This piece turns about the elbow axis of a powered brace and carries the forearm. z counts from the joint's outer face, negative toward the arm; y runs down the forearm.
- Bearing outer ring: 61 mm, z -15 to -20, under a 73 mm clamp ring with eight M2.5 on 68 mm and a 2.5 mm dowel.
- Gear output: face z -32.8, pilot 11 mm, six M3 on 17 mm, three 2.5 mm dowels on 19 mm. A fixed 53.2 mm ring reaches z -28.3.
- Fixed housing: back face z -9, lug outside radius 39.6. A foam seal, 74.8 x 77.8 mm, works at 1.1 mm height.
- Forearm bar: 22 mm wide, origin y 84.3, z -21.5, leaning 15 degrees toward the arm, with a recess 16.2 mm wide and 1 mm deep for this piece; M3 at -18 and -10 along it, 3 mm dowels at ±4, -14.
- Strain gauges at y 40.5 and 50.5, with a 12 x 17.2 mm board, under a cover with three M2 screws. A flat flex comes to the board through a 3.2 mm bush at y 34.6; the four-core cable of the dial at the wrist leaves along the neck in a channel 2.4 mm wide.
- Loads: 20 N m turning; 8 N m sideways on the neck.
- Ten a year.

The bearing seat and the gear's pilot must share one axis, so both are bored from the inside in the first set-up. The outside follows, then the bar's sloping seat on an angle plate.

Cup and neck are one piece of 7075-T6: a joint between them would sit exactly where the gauges measure. The body is 78 mm across, which leaves 0.6 mm to the fixed lug. It flares through 20 mm radii into a neck 18 mm wide at the outer gauge and 16 mm at the bar; at the inner gauge the flare still makes it 24 mm wide.

The gauges lie in a pocket 12.4 mm wide, cut 4.3 mm deep from the arm's side. That leaves 8.6 mm of metal above them. The neck is thinnest at the root of the bar's seat, 6.7 mm: 8 N m on 16 × 6.7² / 6 = 120 mm³ gives 67 MPa, far below yield.

A floor 2.2 mm thick takes the gear's countersunk screws flush. A low rim centres the foam seal and stops 0.3 mm short of the housing.

The model, in CadQuery:

```python
"""Output cup. The drive's peak of 10 N m, taken up at the cuff by the wrist, gives 60 MPa at the root of the bar's seat."""

import math
import cadquery as cq

BODY_D = 78
Z_BACK = -9
Z_RIM = Z_BACK - 0.3  # the gap between housing and cup
JOINT_SEAL_BORE = 74.8
JOINT_SEAL_H = 1.1
Z_SEAL, LEAD_IN = Z_BACK - JOINT_SEAL_H, 0.3
RACE_D = 61
RACE_B = 5
Z_RACE, SHIM_T = -15, 0.3  # each ring has a laminated shim, peeled to the measured stack so that its clamp nips it by 0.025
OUTER_SHOULDER_D = 57.6
CLAMP_D = 73
CLAMP_PCD = 68
CLAMP_SCREWS = 8
CLOCK_AT = 180
CLAMP_SEAT_D = CLAMP_D + 0.1
Z_LEDGE = Z_RACE - RACE_B - SHIM_T
PIN_SEAT = 2.98
PIN_CORE = 2.8
PEG_SEAT = 2.48
PEG_SLIP = 2.52
DOWEL_IN, DOWEL_DRILL = 5.1, 5.7
BUSH_D = 3.2
CUP_WAY = 34.6
GEAR_SCREWS = 6
GEAR_L = 11
FLEX_BOSS_D = 23
FLEX_BORE = 11
FLEX_PCD = 17
Z_GEAR = -21.8
Z_OUTPUT = Z_GEAR - GEAR_L
FLEX_PINS = 3
FLEX_PIN_PCD = 19
Z_SPIGOT = -33.6
NECK_W = 16
FLARE_W, FLARE_R, NECK_FROM, NECK_TO, NECK_BLEND = 18, 20, 56, 79, 3.2
Z_STEP, STEP_D, Z_BOWL, BOWL_D = -18.2, 67, -23, 58.4
Z_CONE, Z_END, CONE_ANGLE = -29.5, -35, 30
CUP_ROOM_D, Z_CUP_ROOM, FLEX_ROOM_D, FLEX_RELIEF, SCALLOP_D = 54.4, -28.9, 38, 0.7, 5.2
NECK_STEPS = ((61, -9.7), (65.5, -10.1), (71, -11.2))  # where each step begins, and its level
POCKET_W, POCKET_FROM, POCKET_TO, Z_POCKET = 12.4, 32.6, 54, -18.7
COVER_SCREWS = ((8.7, 35.7), (-8.7, 35.7), (-5, 56))
COVER_TAP = 3.7
COVER_DRILL = 4.4
CABLE_WAY = 2.4
OUTLET_X = 1.5
GATHER_W, GATHER_L = 2 * OUTLET_X + CABLE_WAY, 2.4  # room before the dial's plug, where its four cores gather into their sheath
BAR_SLANT, FORE_START, Z_FORE_BAR = 15, 84.3, -21.5
SEAT_FROM = -25
SEAT_BLEND = 2
FORE_SCREWS = (-18, -10)
FORE_TAP, FORE_DRILL, FORE_DOWEL_X = 5.8, 6.6, 4
BAR_W = 22
BAR_T = 4
BAR_RECESS = 1
SLANT = cq.Plane(cq.Location((0, FORE_START, Z_FORE_BAR), (1, 0, 0), -BAR_SLANT))


def polar(radius, angle):
    return radius * math.cos(math.radians(angle)), radius * math.sin(math.radians(angle))


def bolt_circle(diameter, count, first=0):
    return [polar(diameter / 2, first + 360 * k / count) for k in range(count)]


def level(z):
    return cq.Workplane("XY", origin=(0, 0, z))


def turned(*corners):
    """A solid of revolution about z, from the corners (diameter, z) of its section."""
    return cq.Workplane("XZ").polyline([(d / 2, z) for d, z in corners]).close().revolve(360, (0, 0, 0), (0, 1, 0))


def tapped(d, core, thread, depth, point=140):
    """A blind tapped or reamed hole, up from z = 0."""
    tip = depth + core / 2 * math.tan(math.radians(90 - point / 2))
    return turned((0, 0), (d, 0), (d, thread), (core, thread), (core, depth), (0, tip))


def countersunk(d, head, depth):
    """A clearance hole with a 90 degree countersink, up from z = 0."""
    return turned((0, 0), (head, 0), (d, (head - d) / 2), (d, depth), (0, depth))


def copies(tool, plane, places):
    """The tool at each of the places on a workplane."""
    return plane.pushPoints(places).eachpoint(lambda loc: tool.val().moved(loc), True)


CLAMP_HOLES, CLOCK_HOLE = bolt_circle(CLAMP_PCD, CLAMP_SCREWS, 180 / CLAMP_SCREWS), polar(CLAMP_PCD / 2, CLOCK_AT)
FLEX_DOWELS = bolt_circle(FLEX_PIN_PCD, FLEX_PINS, 180 / GEAR_SCREWS)
FORE_DOWELS = [(side * FORE_DOWEL_X, sum(FORE_SCREWS) / 2) for side in (1, -1)]


def cup_outline(diameter, z):
    """The body's circle, which flares into the neck."""
    r, tip_r = diameter / 2, NECK_W / 2
    flare_x = FLARE_W / 2 + FLARE_R
    flare_y = math.sqrt((r + FLARE_R) ** 2 - flare_x**2)
    share = r / (r + FLARE_R)
    blend_y = NECK_FROM - math.sqrt(NECK_BLEND**2 - (tip_r + NECK_BLEND - FLARE_W / 2) ** 2)
    mid_x, mid_y = polar(tip_r, 45)
    return (
        level(z)
        .moveTo(0, NECK_TO)
        .threePointArc((mid_x, NECK_TO - tip_r + mid_y), (tip_r, NECK_TO - tip_r))
        .lineTo(tip_r, NECK_FROM)
        .tangentArcPoint((FLARE_W / 2, blend_y), relative=False)
        .lineTo(FLARE_W / 2, flare_y)
        .tangentArcPoint((flare_x * share, flare_y * share), relative=False)
        .tangentArcPoint((0, -r), relative=False)
        .mirrorY()
    )


cone = 2 * (Z_CONE - Z_END) / math.tan(math.radians(CONE_ANGLE))
cup = cup_outline(BODY_D, Z_SEAL).extrude(Z_STEP - Z_SEAL)
cup = cup.union(cup_outline(STEP_D, Z_STEP).extrude(Z_BOWL - Z_STEP))
cup = cup.union(
    level(Z_SEAL)
    .moveTo(-NECK_W / 2, NECK_FROM)
    .lineTo(NECK_W / 2, NECK_FROM)
    .lineTo(NECK_W / 2, NECK_TO - NECK_W / 2)
    .threePointArc((0, NECK_TO), (-NECK_W / 2, NECK_TO - NECK_W / 2))
    .close()
    .extrude(Z_RIM - Z_SEAL)
)
for start, height in NECK_STEPS:
    cup = cup.cut(level(height).center(0, start).box(BAR_W, BAR_W, BAR_T, centered=(True, False, False)))
cup = cup.union(level(Z_SEAL).circle((JOINT_SEAL_BORE - 0.1) / 2).extrude(Z_RIM - Z_SEAL))  # centres the seal, and guides the flex
cup = cup.union(turned((0, Z_BOWL), (BOWL_D, Z_BOWL), (BOWL_D, Z_CONE), (BOWL_D - cone, Z_END), (0, Z_END)))
cup = cup.cut(
    turned(
        (0, Z_RIM), (CLAMP_SEAT_D, Z_RIM), (CLAMP_SEAT_D, Z_RACE), (RACE_D + 2 * LEAD_IN, Z_RACE), (RACE_D, Z_RACE - LEAD_IN), (RACE_D, Z_LEDGE), (OUTER_SHOULDER_D, Z_LEDGE),
        (OUTER_SHOULDER_D, Z_LEDGE - 0.4), (CUP_ROOM_D, Z_LEDGE - 0.4), (CUP_ROOM_D, Z_CUP_ROOM), (FLEX_ROOM_D, Z_CUP_ROOM), (FLEX_ROOM_D, Z_OUTPUT - FLEX_RELIEF),
        (FLEX_BOSS_D, Z_OUTPUT - FLEX_RELIEF), (FLEX_BOSS_D, Z_OUTPUT), (FLEX_BORE, Z_OUTPUT), (FLEX_BORE, Z_SPIGOT - 0.2), (0, Z_SPIGOT - 0.2),
    )
)
cup = cup.cut(copies(countersunk(3.2, 6.7, Z_OUTPUT - Z_END), level(Z_END), bolt_circle(FLEX_PCD, GEAR_SCREWS)))
cup = cup.cut(level(Z_END).pushPoints(FLEX_DOWELS).circle(PEG_SLIP / 2).extrude(Z_OUTPUT - Z_END))
for places, hole in ((CLAMP_HOLES, 2.7), ([CLOCK_HOLE], PEG_SEAT)):
    cup = cup.cut(level(Z_STEP).pushPoints(places).circle(SCALLOP_D / 2).extrude(Z_BOWL - Z_STEP))
    cup = cup.cut(level(Z_STEP).pushPoints(places).circle(hole / 2).extrude(Z_RACE - Z_STEP))
cup = cup.cut(
    level(Z_BOWL)
    .center(0, POCKET_FROM)
    .box(POCKET_W, POCKET_TO - POCKET_FROM, Z_POCKET - Z_BOWL, centered=(True, False, False))
    .edges("|Z")
    .fillet(1.6)
)
cup = cup.cut(level(Z_POCKET).center(0, CUP_WAY).circle(BUSH_D / 2).extrude(Z_RACE - Z_POCKET))
cup = cup.cut(
    level(Z_BOWL)
    .center(0, POCKET_TO)
    .box(GATHER_W, 2 * GATHER_L, CABLE_WAY, centered=(True, True, False))
    .edges("|Z")
    .fillet(CABLE_WAY / 2)
)
cup = cup.cut(level(Z_BOWL).center(OUTLET_X, POCKET_TO).box(CABLE_WAY, NECK_W, CABLE_WAY, centered=(True, True, False)))
cup = cup.cut(copies(tapped(2, 1.6, COVER_TAP, COVER_DRILL), level(Z_BOWL), COVER_SCREWS))
cup = cup.cut(  # the bar's seat, with a round root
    cq.Workplane(SLANT)
    .workplane(offset=-BAR_RECESS - BAR_W)
    .center(0, SEAT_FROM)
    .box(BAR_W, 2 * BAR_W, BAR_W, centered=(True, False, False))
    .edges("|X")
    .fillet(SEAT_BLEND)
)
seat = cq.Workplane(SLANT).workplane(offset=-BAR_RECESS)
cup = cup.cut(copies(tapped(3, 2.5, FORE_TAP, FORE_DRILL), seat, [(0, y) for y in FORE_SCREWS]))
cup = cup.cut(copies(tapped(PIN_SEAT, PIN_CORE, DOWEL_IN, DOWEL_DRILL, 180), seat, FORE_DOWELS))

result = cup
```
